A push button and its switch turn past each other about a common axle. This part passes the push on at any angle.

- Datum: z along the 5 mm steel axle.
- Above: two button legs, 5.9 to 6.9 mm from the axis, with feet at z = 31.1. They move down 3 mm.
- Stop above: an E-clip, 9 mm across, underside at z = 30.6.
- Below: a switch plunger, top at z = 29.1, reaching from 6.9 to 9.5 mm off the axis on one side. It pushes back with 2 N and has 2.5 mm of stroke. The switch's body comes within 4.2 mm of the axis, up to z = 24.1.
- Stop below: a fixed ring round the axle, 7.2 mm across, top at z = 15.6.
- It sinks through an opening 18.2 mm across.
- It must slide freely under the one-sided push, without lubricant.
- 100,000 a year.

The push comes from two legs and leaves at one side, so the risk is that the part tilts and jams. A long sleeve answers that. Above the 0.4 mm lead-in at its foot it guides over 12.1 mm, while the plunger pushes about 7.7 mm off the axis, so it would bind only at a friction near 12.1 / (2 × 7.7) = 0.8. Acetal on steel is far below that, and it moulds in one piece.

The flange is 17 mm across and 1.5 mm thick. It passes the opening with 0.6 mm all round and covers the plunger by 1.6 mm at every angle. The button's feet land on its upper face after 0.5 mm of slack.

The sleeve ends at z = 18.1, 2.5 mm above the fixed ring. It lands there just as the switch reaches the end of its stroke, so the switch doesn't take a hard thumb's push alone. The bore is 5.15 mm at the flange and widens slightly toward the foot for draft.

The part in CadQuery (millimetres):

```python
"""Collar. Slides on the axle, so that the button reaches the switch at any angle between the two."""

import math
import cadquery as cq

AXLE_D = 5
SLIP = 0.15
COLLAR_D, COLLAR_T, COLLAR_SLEEVE_D, COLLAR_L = 17, 1.5, 7.2, 12.5  # its sleeve lands on the fixed ring as the switch bottoms
FINE_DRAFT = 0.6
LEAD_IN = 0.4
BOARD_Z = 14
BOARD_T = 1.6
BOARD_TOP = BOARD_Z + BOARD_T
PLUNGER_Z = BOARD_TOP + 13.5
COLLAR_Z = PLUNGER_Z + COLLAR_T


def lean(depth, draft=FINE_DRAFT):
    return abs(depth) * math.tan(math.radians(draft))


sleeve_z = COLLAR_Z - COLLAR_L
sleeve_r = COLLAR_SLEEVE_D / 2
bore_r = (AXLE_D + SLIP) / 2
mouth_r = bore_r + lean(COLLAR_L)

# Flange, drafted sleeve and drafted bore
collar = (
    cq.Workplane("XZ")
    .polyline([
        (mouth_r, sleeve_z),
        (sleeve_r, sleeve_z),
        (sleeve_r + lean(PLUNGER_Z - sleeve_z), PLUNGER_Z),
        (COLLAR_D / 2, PLUNGER_Z),
        (COLLAR_D / 2, COLLAR_Z),
        (bore_r, COLLAR_Z),
    ])
    .close()
    .revolve(360, (0, 0, 0), (0, 1, 0))
)

# Lead-in at the mouth of the bore
lead_r = mouth_r - 0.01
lead_in = (
    cq.Workplane("XZ")
    .polyline([
        (0, sleeve_z),
        (lead_r + LEAD_IN, sleeve_z),
        (lead_r, sleeve_z + LEAD_IN),
        (0, sleeve_z + LEAD_IN),
    ])
    .close()
    .revolve(360, (0, 0, 0), (0, 1, 0))
)

result = collar.cut(lead_in)
```
